- Carries one foot of the push handle at the rear of a lift table's base; two are used on each, 3,000 a year.
- Base: an upright steel end plate, 6 mm thick and 50 mm high. Its rear face and top edge are the datum.
- Handle foot: round, 40 mm across, with an M12 thread in its end. Its axis leans back 8° from upright. The centre of its end face lies 43 mm behind the plate and 8 mm below the plate's top edge.
- An M12 screw goes in from below, with a 24 mm washer and an 18 mm hexagon head that a socket must reach.
- Load: half of a 400 N push or pull, acting 750 mm up the handle: 150 Nm at the seat, either way.
- Workshop air, with knocks from passing loads.

The foot needs a flat seat tilted by 8°, held stiffly off the plate. A downward-facing U does both: its back is the seat and its two legs are welded to the plate.

It is laser cut from 5 mm S355 and folded. At 64 mm wide with 10 mm outside bends, it keeps a 44 mm flat for the 40 mm foot. A 13 mm hole takes the screw, and the 54 mm between the legs leaves room for a socket.

The legs are 46 mm deep at the plate, nearly its full height, and taper to 32 mm at the free end, where the moment is small. The back stops up to 1.4 mm short of the plate, so only the legs' straight edges, 36 mm deep, carry the moment there. Their section modulus is 2 × 5 × 36² / 6 = 2,160 mm³, so 150 Nm gives 69 MPa, a fifth of the steel's 355 MPa yield. The legs' front edges are cut 8° off square, so they lie flat on the plate while the seat leans. The seat's own bending round the screw is still to be tested.

The part in CadQuery (millimetres):

```python
"""Handle bracket. Upside down: the handle's foot stands on z = 0. The legs' front edges lie on the end plate."""

from math import cos, radians, tan
import cadquery as cq

BASE_REAR = 860
HANDLE_X = 903
HANDLE_LEAN = 8
BRACKET_W, BRACKET_T, BRACKET_TAIL, BRACKET_LEGS, BRACKET_HOLE = 64, 5, 24, (46, 32), 13


def channel(width, leg, t, length):
    """A U folded at an inside radius of t: back on z = 0, legs up, bends along x."""
    inside = (
        cq.Workplane("XY")
        .box(length, width - 2 * t, leg, centered=(True, True, False))
        .edges("|X and <Z")
        .fillet(t)
        .translate((0, 0, t))
    )
    return (
        cq.Workplane("XY")
        .box(length, width, leg, centered=(True, True, False))
        .edges("|X and <Z")
        .fillet(2 * t)
        .cut(inside)
    )


def front(depth):
    return (BASE_REAR - HANDLE_X) / cos(radians(HANDLE_LEAN)) + depth * tan(radians(HANDLE_LEAN))


bend, (deep, shallow) = 2 * BRACKET_T, BRACKET_LEGS
profile = (
    cq.Workplane("XZ")
    .polyline([(front(bend), 0), (BRACKET_TAIL, 0), (BRACKET_TAIL, shallow), (front(deep), deep), (front(bend), bend)])
    .close()
    .extrude(BRACKET_W, both=True)
)
hole = cq.Workplane("XY").circle(BRACKET_HOLE / 2).extrude(deep)
bracket = channel(BRACKET_W, deep, BRACKET_T, 2 * BRACKET_W).intersect(profile).cut(hole)

result = bracket
```
